This cap closes the top of an electronic pipette round two thumb buttons and holds down a finger hook that swings 30° each way. Heights are from the deck on which it stands, distances from the plunger's upright axis: a fixed 11.4 mm socket rises 4 mm; round it turns the hook's 18 mm ring, its top at 2.55 mm, with a neck that leaves rearward and flares 23° each side; the deck has 2.4 mm holes 11.5 mm forward and 4.5 mm each side; and a 14.5 x 13.5 mm eject button slides on an axis that leans 21° forward and crosses deck level 25 mm forward. The front edge meets a shell's rim 2 to 16 mm below the deck, a 20 N upward pull on the hook acts 40 mm behind the axis, drips and 70% ethanol reach the outside, and 10,000 are needed a year.

Holding the hook down decides this part. Its roof reaches 17 mm behind the axis, and the hook levers on its ring's front edge, 9 mm forward. A 20 N pull therefore lifts the roof's edge with 20 × (40 + 9) / (17 + 9) = 38 N.

The roof springs from a wall 3.3 mm behind the axis, where that force bends it with 38 × 13.7 = 520 N·mm. So the cap is moulded in glass-filled PA6, and the root is rounded to R3. The roof's underside is 2.7 mm above the deck, which leaves the ring 0.15 mm to turn.

Beside the neck the cap is relieved at 53° each side: 23° of flare and 30° of swing.

Two bosses stand on the deck and take tapping screws from below. They are 28.5 mm in front of the lifted edge, so the screws see more than 38 N between them.

Both buttons' openings flare upward.

The model, in CadQuery:

```python
"""Top cap. z counts from the pipette's floor, which puts the deck at 140; x runs rearward from the plunger's axis."""

import cadquery as cq
import math

WALL, SEAM, DRAFT = 2, 0.2, 0.6
PILOT = 1.7
BOSS = 4.4
BITE = 5.6
NOSE_X, NOSE_Z, NOSE_R, SLOPE = -47, 110.7, 10.5, math.radians(21)
NOZZLE = cq.Plane(
    (NOSE_X, 0, NOSE_Z),
    xDir=(-math.sin(SLOPE), 0, math.cos(SLOPE)),
    normal=(math.cos(SLOPE), 0, math.sin(SLOPE)),
)  # z runs back along the nozzle
CHIN, BROW = (NOZZLE.toWorldCoords((r, 0, 0)) for r in (-NOSE_R, NOSE_R))
ROWS = [  # from the floor, up the grip and round into the nose: front x z, widest x z, half width, rear x z, fullness front and rear
    (-35, 0, 6.5, 0, 25, 32, 0, 0.4, 0.85),
    (-38, 8, 6, 8, 27, 40, 8, 0.4, 0.85),
    (-40.5, 15, 4.5, 15, 28, 51, 15, 0.39, 0.82),
    (-41, 22, 2, 22, 28.5, 48.5, 22, 0.39, 0.74),
    (-40.5, 29, 0, 29, 28.5, 44, 29, 0.39, 0.66),
    (-39.5, 35, 0, 35, 28, 33.5, 35, 0.41, 0.59),
    (-38.5, 42, 1, 42, 24.5, 24, 42, 0.47, 0.55),
    (-35.5, 50, 3, 50, 21, 22.5, 50, 0.53, 0.55),
    (-31.5, 60, 5, 60, 19.5, 23.5, 60, 0.55, 0.55),
    (-24.5, 70, 6.5, 71, 18.5, 25, 71, 0.55, 0.55),
    (-22, 80, 8, 83, 18, 26, 83, 0.55, 0.55),
    (-22.5, 88.5, 9, 96, 18, 27, 96, 0.55, 0.55),
    (-24, 95.5, 8.5, 108, 18, 27.5, 109, 0.58, 0.55),
    (-25.5, 99.5, 7.5, 118, 17.7, 28, 122, 0.62, 0.55),
    (-27, 100.5, 6.5, 124, 17.5, 28.5, 134, 0.65, 0.6),
    (-28.2, 100.6, 5, 127.5, 17.3, 29, 141.5, 0.66, 0.62),
    (-29.4, 100.7, 2.5, 129, 17.1, 18.5, 144, 0.65, 0.63),
    (-30.6, 100.7, -1, 128.5, 16.8, 9, 149, 0.64, 0.62),
    (-31.8, 100.7, -5, 127, 16.5, -0.5, 146, 0.63, 0.62),
    (-33.2, 100.7, -11, 124.5, 16, -12.5, 150, 0.61, 0.59),
    (-35.5, 100.7, -20, 121, 15, -24, 137, 0.59, 0.58),
    (-39, 100.8, -33, 116, 13, -38, 130.5, 0.57, 0.56),
    (CHIN.x, CHIN.z, NOSE_X, NOSE_Z, NOSE_R, BROW.x, BROW.z, 0.55, 0.55),
]
CAP_SEAM = [(-42, 132.5), (-38, 129.5), (-33, 126), (-26, 124), (-20, 125.5), (-15, 130.4), (-9.5, 135.5), (-3, 137.5), (3.5, 138), (8, 138)]
LIP_IN = 1.05
DECK_TOP = 140
ROOF_Z = 142.7
ROOF_R = 17
ROOF_RING = 21.4
HOOK_R = 9
ROOF_ROOT, ROOT_R = 3.3, 3  # the cap's roof holds the hook down; its root is rounded
HOOK_SWEEP = [(2, -6.5), (10, -17.3), (10, 17.3), (2, 6.5)]  # room for the hook's neck at both ends of its swing
CAP_SCREWS = [(-11.5, 4.5), (-11.5, -4.5)]
LATCH_AT = 31
LATCH = cq.Plane(NOZZLE.toWorldCoords((0, 0, LATCH_AT)), xDir=NOZZLE.zDir, normal=NOZZLE.xDir)
EJECT = (14.5, 13.5)


def row(u):
    """The rows blended smoothly; u counts rows."""
    rows = [[2 * a - b for a, b in zip(ROWS[0], ROWS[1])], *ROWS, [2 * a - b for a, b in zip(ROWS[-1], ROWS[-2])]]
    i = max(0, min(int(u), len(ROWS) - 2))
    t = u - i
    shares = ((1 - t) ** 3, 3 * t**3 - 6 * t * t + 4, -3 * t**3 + 3 * t * t + 3 * t + 1, t**3)
    return [sum(s * v for s, v in zip(shares, column)) / 6 for column in zip(*rows[i:i + 4])]


def spot(u, v):
    """A point of the body's right side; v runs from -1 at the front through 0 at the widest line to 1 at the rear."""
    fx, fz, mx, mz, half, rx, rz, front, rear = row(u)
    x, z, full = (fx, fz, front) if v < 0 else (rx, rz, rear)
    t = 1 - abs(v)
    b = ((1 - t) ** 3, 3 * t * (1 - t) ** 2, 3 * t * t * (1 - t), t**3)
    out = b[0] + b[1] + b[2] * full
    return cq.Vector(mx + (x - mx) * out, half * (b[1] * (0.55 + full) / 2 + b[2] + b[3]), mz + (z - mz) * out)


def under(u, v, depth):
    """The point that lies depth under the skin; the floor and the nose stay flat."""
    inward = (spot(u, v + 1e-4) - spot(u, v - 1e-4)).cross(spot(u + 1e-4, v) - spot(u - 1e-4, v)).normalized()
    end = {0: cq.Vector(0, 0, 1), len(ROWS) - 1: NOZZLE.zDir}.get(u, cq.Vector(0, 0, 0))
    inward = inward - end * inward.dot(end)
    p = spot(u, v) + inward * (depth / inward.Length**2)
    return cq.Vector(p.x, p.y * (abs(v) < 1), p.z)


def skin(depth=0):
    """The whole body, or the body less a skin of that depth."""
    points = [[under(i / 4, j / 16, depth) for j in range(-16, 17)] for i in range(4 * len(ROWS) - 3)]
    side = cq.Face.makeSplineApprox(points, tol=0.03, minDeg=3)
    ends = [
        cq.Face.makeFromWires(cq.Wire.assembleEdges([edge, edge.mirror("XZ")]))
        for edge in side.Edges()
        if edge.Center().y > 1
    ]
    return cq.Solid.makeSolid(cq.Shell.makeShell([side, side.mirror("XZ"), *ends]))


def pin(at, way, d, length, draft=DRAFT):
    """A round boss or hole, d across at its start; it narrows by the draft, or widens if that is negative."""
    if draft:
        return cq.Solid.makeCone(d / 2, d / 2 - length * math.tan(math.radians(draft)), length, at, way)
    return cq.Solid.makeCylinder(d / 2, length, at, way)


UP = (0, 0, 1)
DOWN = (0, 0, -1)


def eject_opening():
    """It flares into a scoop behind the button."""
    sections = [
        cq.Sketch()
        .rect(EJECT[0] + 2 * grow, EJECT[1] + grow)
        .vertices()
        .fillet(5.8)
        .moved(cq.Location(cq.Vector(back, 0, height)))
        for height, back, grow in ((12.5, -0.3, 0.5), (26, 3, 3.5))
    ]
    return cq.Workplane(LATCH).placeSketch(*sections).loft()


# the side view above the seam, drawn through the whole width
cap_side = (
    cq.Workplane("XZ", origin=(0, 0, SEAM))
    .spline(CAP_SEAM)
    .lineTo(99, 138)
    .lineTo(99, 199)
    .lineTo(-42, 199)
    .close()
    .extrude(80, both=True)
)

bosses = cq.Workplane(obj=pin((0, 0, ROOF_Z), UP, ROOF_RING, 7, -DRAFT))
for x, y in CAP_SCREWS:
    bosses = bosses.union(cq.Workplane(obj=pin((x, y, DECK_TOP), UP, BOSS, 9, -DRAFT)))
bosses = bosses.intersect(cq.Workplane(obj=skin(LIP_IN)))

neck_room = (
    cq.Workplane("XY", origin=(0, 0, ROOF_Z - ROOT_R - 1))
    .polyline(HOOK_SWEEP)
    .close()
    .offset2D((ROOT_R + 1) * math.tan(math.radians(DRAFT)), "intersection")
    .workplane(offset=ROOT_R + 1)
    .polyline(HOOK_SWEEP)
    .close()
    .loft()
)
slot = (  # the hook swings in it
    cq.Workplane("XY", origin=(ROOF_ROOT + 20, 0, 130))
    .rect(40, 50)
    .extrude(25, taper=DRAFT)
    .cut(cq.Workplane(obj=pin((0, 0, ROOF_Z), UP, 2 * ROOF_R, 15, 5)))
    .edges("|Y")
    .edges(cq.selectors.NearestToPointSelector((ROOF_ROOT, 0, ROOF_Z)))
    .fillet(ROOT_R)
    .union(neck_room)
)

well = (  # well round the plunger
    cq.Workplane("XZ", origin=(0, 0, ROOF_Z))
    .polyline([(0, -1), (6, -1), (6, 0.9), (9, 3.6), (11, 7), (0, 7)])
    .close()
    .revolve(360, (0, 0, 0), (0, 1, 0))
)

cap = (
    cq.Workplane(obj=skin())
    .intersect(cap_side)
    .cut(cq.Workplane(obj=skin(WALL)))
    .union(bosses)
    .cut(slot)
    .cut(cq.Workplane(obj=pin((0, 0, ROOF_Z), DOWN, 2 * HOOK_R + 0.6, 5, -DRAFT)))
    .cut(well)
    .cut(eject_opening())
)
for x, y in CAP_SCREWS:
    cap = cap.cut(cq.Workplane(obj=pin((x, y, DECK_TOP), UP, PILOT, BITE - 0.3, 0)))

result = cap
```
